- Cross-wall in a robot's wrist. It keeps two upright side plates square to each other and holds the end of the cable loop.
- Datum: top of the wrist's floor plate, middle of the wrist. The side plates are 20 mm thick and 160 mm apart inside.
- Between gearbox and pivot there is room from 165 to 100 mm ahead of the wrist pivot; behind that, the air fitting and the tool socket stand on the floor. The pivot is 155 mm above the floor.
- Cables and hose cross this wall from front to rear as a 22 mm bundle, 62 mm left of the middle and 98 mm up. They must be clamped there with a P-clip whose M8 screw is 25 mm to the right of the bundle.
- Load: at most 11.7 kN sideways at the tool face, 230 mm below the pivot. That is the slewing drive's peak of 9,800 N m against a jammed tool at the shortest reach, 0.84 m.
- Keep it light. 60 a year, indoors.

Two side plates on a floor fold sideways like an open box. A wall across them, stressed in its own plane, stops that. The worst moment is 11.7 kN × 0.23 m = 2,690 N m. Even if the wall took it alone at its lowest part, 85 mm high and 20 mm thick, less the hole for the clip's screw, the stress would be 2,690,000 / 17,600 = 153 MPa. Aluminium 6061-T6, which yields at 240 MPa, will do, and the piece weighs 1 kg.

The height is stepped. On the right it rises to 135 mm and takes three screws through the side plate. On the left it stops at 85 mm, so the bundle crosses above it, and takes two. The clip's M8 thread is in the top of that step.

The 20 mm thickness comes from the ends: M8 threads are cut into the edges, and they need metal on both sides. The outline is milled, and the step's inside corner has the cutter's 12 mm radius.

CAD program (FreeCAD, mm):

```python
"""Wrist bulkhead, drawn lying on its front face: X is the height above the floor plate, Y runs from the middle of the wrist to the right as seen from the front, Z to the rear."""

from math import sqrt

import FreeCAD as App
import Part
from FreeCAD import Vector

PITCHES = {3: 0.5, 4: 0.7, 5: 0.8, 6: 1, 8: 1.25, 10: 1.5, 12: 1.75, 16: 2, 20: 2.5, 24: 3}
TAP_DRILL = {3: 2.5, 4: 3.3, 5: 4.2, 6: 5, 8: 6.8, 10: 8.5, 12: 10.2, 16: 14, 20: 17.5, 24: 21}
THREAD_DEPTH = {8: 20, 10: 22, 12: 24, 24: 45}  # of blind holes
CUTTER_RADIUS = 12  # in the inside corners of milled outlines
LEVEL_PLATE = 20
WRIST_WIDTH = 200
WRIST_INSIDE = WRIST_WIDTH / 2 - LEVEL_PLATE
BULKHEAD_HEIGHT = 135
BULKHEAD_SCREWS = (16, 67, 118)
BULKHEAD_STEP, WRIST_CLIP_AT = (85, -15), -37  # its left part is lower and carries the clip that ends the harness's loop


def recess(part, d, depth, mouth, inward):
    return part.cut(Part.makeCylinder(d / 2, depth, mouth, inward))


def tapped(part, size, mouth, inward):
    """A blind thread, drilled three pitches deeper."""
    part = recess(part, size, THREAD_DEPTH[size], mouth, inward)
    return recess(part, TAP_DRILL[size], THREAD_DEPTH[size] + round(3 * PITCHES[size]), mouth, inward)


# the mouth of each hole and its direction into the part
BULKHEAD_ENDS = [(Vector(z, s * WRIST_INSIDE, LEVEL_PLATE / 2), Vector(0, -s, 0)) for s, levels in ((1, BULKHEAD_SCREWS), (-1, BULKHEAD_SCREWS[:2])) for z in levels]
WRIST_CLIP = (Vector(BULKHEAD_STEP[0], WRIST_CLIP_AT, LEVEL_PLATE / 2), Vector(-1, 0, 0))

(low, edge), half = BULKHEAD_STEP, WRIST_INSIDE
arc_start = Vector(low, edge - CUTTER_RADIUS, 0)
arc_end = Vector(low + CUTTER_RADIUS, edge, 0)
bend = CUTTER_RADIUS * (1 - sqrt(0.5))
arc_middle = Vector(low + bend, edge - bend, 0)

straights = Part.makePolygon([
    arc_end,
    Vector(BULKHEAD_HEIGHT, edge, 0),
    Vector(BULKHEAD_HEIGHT, half, 0),
    Vector(0, half, 0),
    Vector(0, -half, 0),
    Vector(low, -half, 0),
    arc_start,
])
corner = Part.Arc(arc_start, arc_middle, arc_end).toShape()
outline = Part.Wire(straights.Edges + [corner])

bulkhead = Part.Face(outline).extrude(Vector(0, 0, LEVEL_PLATE))
for mouth, inward in BULKHEAD_ENDS + [WRIST_CLIP]:
    bulkhead = tapped(bulkhead, 8, mouth, inward)

result = bulkhead
Part.show(result)
```
